The lid of a plug-in arsine sensor meters the gas and closes the acid cup. Heights in mm from the cup's base.

- Cup, in ABS: shoulder at 12.3, 20 across; above it a spigot 17.9 across, with its rim at 13.8.
- A porous electrode, 17.6 across and 0.2 thick, is sealed on that rim. Its catalyst, 12 across, must get gas evenly and be pressed onto the mats below.
- A 15 × 1.5 O-ring seals on the electrode's rim with 20 to 28% squeeze, and goes in with the lid.
- Outside: 20.0 across, top at 16.6, with a flat ring for a gasket round a dust membrane 16 across and 0.2 thick.
- Signal: 0.4 to 0.8 µA/ppm, at eight electrons per molecule and 0.13 cm²/s. Membranes and spreading about halve what a restriction alone would pass.
- Permanent joint, no silicone.

A hole 2.3 mm across and 1.5 mm long passes about 1.1 µA/ppm alone, so about 0.6 with the membranes. A shallow plenum, 10 mm across, feeds it from the dust membrane, which sits 0.1 mm below the face so that the gasket bears on plastic.

Below the hole, eight channels 1 mm wide and 0.3 mm deep carry the gas out to the catalyst's edge. The lands between them press the electrode down.

The O-ring groove is 1.1 mm high, for 27% squeeze. Its outer wall is 17.8 mm across, 0.2 mm less than the ring, and so holds the ring while the lid is turned over.

The lid is moulded in ABS to weld to the ABS cup. Its skirt has just under 0.1 mm of play a side on the spigot. A ridge 0.4 mm wide and 0.3 mm high melts by ultrasound until the skirt stops on the shoulder, which fixes the squeeze. A rebate outside catches the flash.

CAD program (CadQuery, mm):

```python
"""Cell cap. Gas face, capillary, eight gas channels that end with the catalyst, the O-ring's gland, and the skirt with its ridge"""

from math import radians, tan
import cadquery as cq

DRAFT = 0.5
SLOPE = tan(radians(DRAFT))
CELL_D = 20
CELL_H = 16.6
SHOULDER_Z = 12.3
SPIGOT_D = 17.9
RIM_Z = 13.8
BODY_PARTING, CAP_PARTING = 10.5, 15  # partings and gates lie clear of the weld
DIRECTOR_W, DIRECTOR_H = 0.4, 0.3  # ridge under the cap's skirt, which melts into the body's shoulder in the weld
SLIP = 0.08
SKIRT_LEAD = 0.2
TRAP_W, TRAP_H = 0.15, 0.4  # rebate round the skirt that takes the weld's flash
CAPILLARY_D, CAPILLARY_L = 2.3, 1.5  # sets the sensitivity, about 0.6 uA/ppm
DUST_SEAT, DUST_DEPTH, PLENUM_D, PLENUM_H, ROOM_D, CHANNEL_W, CAP_EDGE = 16.4, 0.3, 10, 0.5, 3.6, 1, 0.3
GLAND_H = 1.1
GLAND_IN = 13.8
GLAND_OUT = 17.8
NOTCH_ANGLE = 22.5
MEMBRANE = 0.2
MAT_D = 12
CEILING_Z = CELL_H - DUST_DEPTH - PLENUM_H - CAPILLARY_L


def cell_r(z):
    return CELL_D / 2 - min(abs(z - BODY_PARTING), abs(z - CAP_PARTING)) * SLOPE


SKIRT_R = SPIGOT_D / 2 + SLIP + (RIM_Z + MEMBRANE - SHOULDER_Z) * SLOPE
WELD_IN, WELD_OUT = SKIRT_R + SKIRT_LEAD, cell_r(SHOULDER_Z) - TRAP_W

seat, electrode = CELL_H - DUST_DEPTH, RIM_Z + MEMBRANE
plenum, trap, ridge = seat - PLENUM_H, SHOULDER_Z + TRAP_H, (WELD_IN + WELD_OUT) / 2
ceiling, gland = CEILING_Z, electrode + GLAND_H

points = [
    (CAPILLARY_D / 2, plenum), (CAPILLARY_D / 2, ceiling), (ROOM_D / 2, ceiling), (ROOM_D / 2, electrode),
    (GLAND_IN / 2, electrode), (GLAND_IN / 2, gland), (GLAND_OUT / 2, gland), (GLAND_OUT / 2, electrode + SKIRT_LEAD),
    (SPIGOT_D / 2 + SLIP, electrode), (SKIRT_R, SHOULDER_Z + SKIRT_LEAD), (WELD_IN, SHOULDER_Z), (ridge - DIRECTOR_W / 2, SHOULDER_Z),
    (ridge, SHOULDER_Z - DIRECTOR_H), (ridge + DIRECTOR_W / 2, SHOULDER_Z), (WELD_OUT, SHOULDER_Z),
    (WELD_OUT, trap), (CELL_D / 2 - (CAP_PARTING - trap) * SLOPE, trap), (CELL_D / 2, CAP_PARTING), (cell_r(CELL_H), CELL_H),
    (DUST_SEAT / 2, CELL_H), (DUST_SEAT / 2, seat), (PLENUM_D / 2, seat), (PLENUM_D / 2, plenum),
]
wall = (
    cq.Sketch()
    .polygon(points + points[:1])
    .vertices(cq.selectors.NearestToPointSelector((cell_r(CELL_H), CELL_H, 0)))
    .fillet(CAP_EDGE)
    .reset()
    .vertices(cq.selectors.NearestToPointSelector((GLAND_OUT / 2, gland, 0)))
    .fillet(CAP_EDGE)
    .reset()
)
cap = cq.Workplane("XZ").placeSketch(wall).revolve(360, (0, 0, 0), (0, 1, 0))

channel = cq.Workplane("XY", origin=(0, 0, electrode)).box(
    MAT_D, CHANNEL_W, ceiling - electrode, centered=(True, True, False)
)
for i in range(4):
    cap = cap.cut(channel.rotate((0, 0, 0), (0, 0, 1), NOTCH_ANGLE + i * 45))

result = cap
```
